A needle carrier clings to a steel-topped platen by a magnet that a finger lever switches. This part joins the magnet's pieces to the slides above. Lengths run from its inner end, heights from the platen.

- Two steel pole shoes, 82 mm long and together 54 wide, hang beneath it, tops at 5 mm. No other path may short their flux.
- The lever, 2 mm thick, lies on the shoes: a 33 mm disc with a 6 mm wide arm reaching 47 mm from its pivot, outward. It turns on a 4 mm dowel at 62 mm, on the centreline, and must stop after 100°.
- A slide, 40 × 40 mm, stands centred over the pivot, with M2.5 screws at ±16 mm both ways.
- The slide's 13 mm thimble overhangs the outer end, its axis 10 mm above the slide's underside. Fingers need 17 mm beneath it.
- Loads: 50 N from a resting hand, 80 N of magnet pull.
- 120 a year.

Steel would short the flux between the shoes, so the base is aluminium, milled from flat bar, underside first.

It is a 5 mm plate, 82 × 54 mm, that covers both shoes. A pad of 40 × 40 mm raises the slide by another 4 mm, to 14 mm above the platen. The thimble then clears the platen by 14 + 10 − 6.5 = 17.5 mm.

The lever turns in a room 2.2 mm deep, milled into the underside and open at the outer end. The room's two flanks are the stops: each lies 3 mm from the pivot's axis, half the arm's width, so that the arm meets it along its side at 50° either way, and swings 100°. Both flanks run straight out through the base's sides. A 6 mm rounding of the room's outer corners would begin inside the base and leave a thin horn there, 0.5 mm proud of each flank. The arm would strike it at 49.2°, and so swing only 98.3°.

The pivot's hole is reamed to 4 mm for a pressed dowel. Four M2.5 threads take the slide. Four M3 threads take the shoes; the two under the pad are blind, as the slide covers them.

Three upper edges are bevelled by 2 mm. The part is anodised black, with masking.

CAD program (CadQuery, mm):

```python
"""Magnet base."""

import math
import cadquery as cq

SIDES = (1, -1)  # left, then right, seen from the inner end
PITCH = {2: 0.4, 2.5: 0.45, 3: 0.5, 4: 0.7, 5: 0.8, 6: 1, 8: 1.25}
MAGNET_BASE_L, MAGNET_BASE_W, MAGNET_BASE_H, BASE_BEVEL = 82, 54, 10, 2
POLE_H = 5
MAGNET_SWING = 100
ROTOR_X = 62
ROTOR_R = 16.5
ROTOR_T = 2
ROTOR_ARM_W = 6
ROTOR_PIN = 4
ROTOR_ROOM = ROTOR_T + 0.2
POLE_BOLT_XS, POLE_BOLT_Y = (8, 52), 17.5
SLIDE_W = 40
SLIDE_BOLT = 2.5
SLIDE_BOLT_AT = 16
RISER_T = 4
STACK_X, STACK_Z = MAGNET_BASE_L - SLIDE_W / 2, MAGNET_BASE_H + RISER_T


def rotor_room():
    """The room for the lever, whose two flanks stop it."""
    half, reach = math.radians(MAGNET_SWING / 2), MAGNET_BASE_L - ROTOR_X + 2 * ROTOR_ARM_W
    apex = ROTOR_X - ROTOR_ARM_W / 2 / math.sin(half)
    # The flanks run straight out of the base: a horn at their ends would stop the arm early.
    swing = (
        cq.Workplane("XY", origin=(apex, 0, POLE_H))
        .polyline([(0, 0), (reach, -reach * math.tan(half)), (reach, reach * math.tan(half))])
        .close()
        .extrude(ROTOR_ROOM)
    )
    rotor = cq.Workplane("XY", origin=(ROTOR_X, 0, POLE_H)).circle(ROTOR_R + 0.5).extrude(ROTOR_ROOM)
    return swing.union(rotor)


underside = cq.Workplane("XY", origin=(0, 0, POLE_H))
top = cq.Workplane("XY", origin=(STACK_X, 0, STACK_Z))
inner, outer = [[(x, side * POLE_BOLT_Y) for side in SIDES] for x in POLE_BOLT_XS]

base = (
    cq.Workplane("XY", origin=(0, 0, POLE_H))
    .box(MAGNET_BASE_L, MAGNET_BASE_W, MAGNET_BASE_H - POLE_H, centered=(False, True, False))
    .faces(">Z")
    .edges("not >X")
    .chamfer(BASE_BEVEL)
)

# lifts the X slide, so that fingers get round its thimble
riser = cq.Workplane("XY", origin=(STACK_X, 0, MAGNET_BASE_H)).box(
    SLIDE_W, SLIDE_W, RISER_T, centered=(True, True, False)
)
base = base.union(riser).cut(rotor_room())

base = (
    base.copyWorkplane(top)
    .pushPoints([(ROTOR_X - STACK_X, 0)])
    .hole(ROTOR_PIN)
    .copyWorkplane(top)
    .rarray(2 * SLIDE_BOLT_AT, 2 * SLIDE_BOLT_AT, 2, 2)
    .hole(SLIDE_BOLT)
)

base = (
    base.copyWorkplane(underside)
    .pushPoints(inner)
    .circle(3 / 2)
    .cutBlind(MAGNET_BASE_H)
    # A blind thread, with its core hole three pitches deeper.
    .copyWorkplane(underside)
    .pushPoints(outer)
    .circle(3 / 2)
    .cutBlind(5)
    .copyWorkplane(underside)
    .pushPoints(outer)
    .circle((3 - PITCH[3]) / 2)
    .cutBlind(5 + 3 * PITCH[3])
)

result = base
```
